The vertical slide of a dispensing head hangs on a ball screw whose upper end needs a thrust bearing seat. From the screw axis, with z toward the carriage, the drive's body presents its end face with M4 threads at y ±23.5, z −2 and −20, and 6 mm pins at y ±23.5, z −11; two angular contact bearings, each 22 mm across and 7 mm wide, go in from the far side under a 31 mm square retainer with M3 screws at y and z ±11. Round the retainer, a 4 mm motor plate lies on the same far face; it slides there to tension the belt, and the four M4 screws pass through it and the bearing seat's block into the body. On the body's side a 10 mm buffer with an M4 stud stops the slide at z 22, a mounting plate lies behind at z −29, and housing walls stand at y ±45.5. Expect 537 N of peak thrust and 70 N of belt pull, on 300 machines a year.

Thrust passes from the screw through two bearings into the end of the drive's body, so the seat must be round, square to that face and true to the pins. I mill it from steel C45, with outline, seat and pin holes in one set-up, and blacken it. Steel keeps its fit on the bearings as the head warms.

- **Thickness:** 18 mm, made up of a 13.5 mm seat and a 4.5 mm lip. The lip's 18.5 mm bore clears the inner rings.
- **Seat depth:** 0.5 mm less than the two bearings' 14 mm. They stand proud, so the retainer clamps the outer rings without a shim. The seat is 22 mm to H6.
- **Outline:** 62 mm wide. It ends 0.5 mm clear of the mounting plate and reaches up to z 28 to back the buffer fully.
- **Fixing:** four plain 4.5 mm holes and two 6.02 mm pin holes.
- **Buffer:** an M4 thread, 8 mm deep.

The part in CadQuery (millimetres):

```python
"""Z bearing block. x runs down the screw from mid travel: the body's end face is at x -64, the block's far face at x -82."""

import cadquery as cq

PITCH = {3: 0.5, 4: 0.7}
CLEAR = {4: 4.5}
DOWEL_FREE = 6.02
LEAD_IN = 0.5
PROUD = 0.5  # the thrust bearings stand so far out of their seat (0.2 at the least), so the retainer clamps the outer rings and never lands on the block

half = 31
bottom = -29
end_holes = [(y, z) for y in (-23.5, 23.5) for z in (-2, -20)]
end_pins = [(-23.5, -11), (23.5, -11)]
bearing = (8, 22, 7)
head = (-82, -64)
head_top = 28
head_bore = 18.5
retainer_holes = [(y, z) for y in (-11, 11) for z in (-11, 11)]
bumper_at = 22


def tapped(size, depth):
    """A blind thread, with the tap drill three pitches deeper."""
    core, floor = size - PITCH[size], depth + 3 * PITCH[size]
    profile = [(0, 0), (size, 0), (size, -depth), (core, -depth), (core, -floor), (0, -floor - 0.3 * core)]
    return (
        cq.Workplane("XZ")
        .polyline([(d / 2, z) for d, z in profile])
        .close()
        .revolve(360, (0, 0, 0), (0, 1, 0))
        .val()
    )


def make_z_bearing_block():
    low = bottom + 0.5
    retainer_thread = tapped(3, 6)
    bumper_thread = tapped(4, 8)

    block = (
        cq.Workplane("YZ", origin=(head[0], 0, 0))
        .moveTo(0, (low + head_top) / 2)
        .rect(2 * half, head_top - low)
        .extrude(head[1] - head[0])
        .edges("|X")
        .fillet(2)
    )

    # A bore with a lead-in.
    block = (
        block.copyWorkplane(cq.Workplane("YZ", origin=(head[0], 0, 0)))
        .circle(head_bore / 2)
        .cutThruAll()
        .copyWorkplane(cq.Workplane("YZ", origin=(head[0], 0, 0)))
        .circle(bearing[1] / 2)
        .cutBlind(2 * bearing[2] - PROUD)
        .faces("<X")
        .edges(cq.selectors.RadiusNthSelector(-1))
        .chamfer(LEAD_IN)
    )

    return (
        block.copyWorkplane(cq.Workplane("ZY", origin=(head[0], 0, 0)))
        .pushPoints([(z, y) for y, z in retainer_holes])
        .cutEach(lambda place: retainer_thread.moved(place), True)
        .copyWorkplane(cq.Workplane("YZ", origin=(head[1], 0, 0)))
        .pushPoints(end_holes)
        .hole(CLEAR[4])
        .pushPoints(end_pins)
        .hole(DOWEL_FREE)
        .pushPoints([(0, bumper_at)])
        .cutEach(lambda place: bumper_thread.moved(place), True)
    )


result = make_z_bearing_block()
```
